- Holds a sweeping robot's air filter up in its box. A cleaner takes it off by hand from below, once the dust bin is out, without tools or loose small parts beyond two.
- Datum: centre of the filter, on the underside of the shelf it hangs from.
- Filter: 280 x 110, underside level with the shelf's. A foam gasket above pushes it down with about 30 N.
- Airway needed: 262 x 92.
- Shelf: 2 mm steel, with M4 threads at x ±156, y ±40 (y rearward). They are in nuts pressed in from above; below each nut the hole is 5.4 wide and 1.1 deep.
- Below: a foam ring, 274 x 104 inside and 294 x 124 outside, is stuck to this part. The bin's top, 10.5 below the shelf, slides in and presses it up with about 30 N.
- Fine dust; washed at times.
- Yearly need: 200.

Only a flat plate fits between shelf and bin: 3 mm of 5052, laser cut and anodised, leaves 7.5 mm for the squeezed foam. At 330 x 138 mm it covers the foam ring and all four threads. The 262 x 92 mm opening leaves a 9 mm ledge under the filter all round.

Four thumb screws would mean holding the filter up with one hand while starting the first. So the front pair of holes are keyholes for shoulder screws that stay in the shelf: 10 mm to pass a head, then a 6 mm slot that lets the plate slide 8 mm forward. It hangs there while the rear edge is pushed up and two thumb screws go into plain 4.5 mm holes. These stop the plate sliding back.

The shoulder screws must seat on the shelf's nuts. A shoulder of 5.5 x 3 mm fits the slot, but finds only 0.05 mm of rim round the 5.4 mm hole: it pulls in by up to 1.1 mm and leaves about 2 mm under its head, too little for the plate to slide in. So they are turned to order, 400 a year, with a 9 mm head and a shoulder 5 mm thick and 4.3 mm long, which stops on the nut and leaves the plate 0.2 mm of play.

The long bars are slim, 23 x 3 mm over 312 mm, and would sag by up to 2 mm under the gasket alone. In use the bin's foam pushes up about as hard as the gasket pushes down, so they stay flat when it matters.

The part in FreeCAD (millimetres):

```python
"""Filter frame. Hooks on two studs at the front, and is drawn up by two thumb screws at the back: the filter comes out by hand, to be knocked out or washed.

The origin is on the floor under the robot's drive axle, with y rearward and z up; the brief's datum is at (0, 185, 270)."""

import FreeCAD as App
import Part
from FreeCAD import Vector

TRAY_T = 3
SHEET_T = 2
MID_Z = 272
FILTER_Y = 185
THROAT = (262, 92)
KEYHOLE = (10, 6)  # passes a stud's head of 9, and takes its shoulder of 5 x 4.3, which stops on the shelf's nut
KEYHOLE_SLIDE = 8
CLEAR = {3: 3.4, 4: 4.5, 5: 5.5, 6: 6.6}
UP = Vector(0, 0, 1)
SIDES = (1, -1)

low = MID_Z - SHEET_T - TRAY_T

FILTER_STUDS = [Vector(i * 312 / 2, FILTER_Y - 80 / 2, low) for i in SIDES]
THUMB_SCREWS = [Vector(i * 312 / 2, FILTER_Y + 80 / 2, low) for i in SIDES]


def rounded(w, h, r):
    box = Part.makeBox(w, h, TRAY_T, Vector(-w / 2, FILTER_Y - h / 2, low))
    corners = [e for e in box.Edges if abs(e.tangentAt(e.FirstParameter).z) > 0.99]
    return box.makeFillet(r, corners)


def oblong(start, slide, width):
    r = width / 2
    end = start - Vector(0, slide, 0)
    across = Vector(r, 0, 0)
    along = Vector(0, r, 0)
    edges = [
        Part.Arc(start + across, start + along, start - across).toShape(),
        Part.LineSegment(start - across, end - across).toShape(),
        Part.Arc(end - across, end - along, end + across).toShape(),
        Part.LineSegment(end + across, start + across).toShape(),
    ]
    return Part.Face(Part.Wire(edges)).extrude(UP * TRAY_T)


piece = rounded(330, 138, 10)
piece = piece.cut(rounded(*THROAT, 8))
for screw in THUMB_SCREWS:
    piece = piece.cut(Part.makeCylinder(CLEAR[4] / 2, TRAY_T, screw))
for stud in FILTER_STUDS:
    piece = piece.cut(Part.makeCylinder(KEYHOLE[0] / 2, TRAY_T, stud - Vector(0, KEYHOLE_SLIDE, 0)))
    piece = piece.cut(oblong(stud, KEYHOLE_SLIDE, KEYHOLE[1]))

result = piece.removeSplitter()
Part.show(result)
```
